Needed: the top member of a screen that keeps people on a work platform away from the truck's mast.

- Two stiles of 25 mm square tube with a 2 mm wall stand with their centre-lines 1,105 mm apart. They end at this rail and are open at their feet.
- The two top corners are at head height, and must be closed and free of sharp ends.
- Upright 3 mm wires, 63 mm apart, are welded to its underside.
- It must bear 890 N at its middle, fore or aft, without yielding.
- The screen is painted as one piece and cured in an oven.
- Yearly need: 1,000, one per platform.

Closed corners without caps call for mitres, and a mitre needs the same section on both sides. The rail is therefore 25 × 25 × 2 mm tube like the stiles, sawn at 45° at both ends. It is 1,105 mm long on its centre-line and 1,130 mm over its corners.

Taken as simply supported at the stiles, it sees 890 × 1,105 / 4 = 246 N·m. On a section modulus of about 1,230 mm³ that is 200 MPa. S355 carries it with room to spare; S235 would leave little.

The rail has no holes. The mitres open its hollow into the stiles, and air escapes at their feet in the oven. Its flat underside gives every wire end a place to be welded.

The model, in FreeCAD:

```python
"""Guard top rail."""

import FreeCAD as App
import Part
from FreeCAD import Vector

TUBE = 25
WALL, TUBE_R = 2, 3
FRAME_W = 1130
POST_Y = (FRAME_W - TUBE) / 2


def rounded_bar(length, size, radius):
    """Square bar along x, centred on the axis, with its long edges rounded."""
    bar = Part.makeBox(length + 2 * TUBE, size, size, Vector(-TUBE, -size / 2, -size / 2))
    long_edges = [e for e in bar.Edges if abs(e.tangentAt(e.FirstParameter).x) > 0.99]
    return bar.makeFillet(radius, long_edges)


def tube(length):
    """Square tube along x; +y is the inside of its frame, where a mitre leaves it short."""
    outer = rounded_bar(length, TUBE, TUBE_R)
    bore = rounded_bar(length, TUBE - 2 * WALL, TUBE_R - WALL)
    outline = Part.makePolygon([
        Vector(-TUBE, -TUBE, -TUBE),
        Vector(length + TUBE, -TUBE, -TUBE),
        Vector(length - TUBE, TUBE, -TUBE),
        Vector(TUBE, TUBE, -TUBE),
        Vector(-TUBE, -TUBE, -TUBE),
    ])
    mitred = Part.Face(outline).extrude(Vector(0, 0, 2 * TUBE))
    return outer.cut(bore).common(mitred)


result = tube(length=2 * POST_Y)
Part.show(result)
```
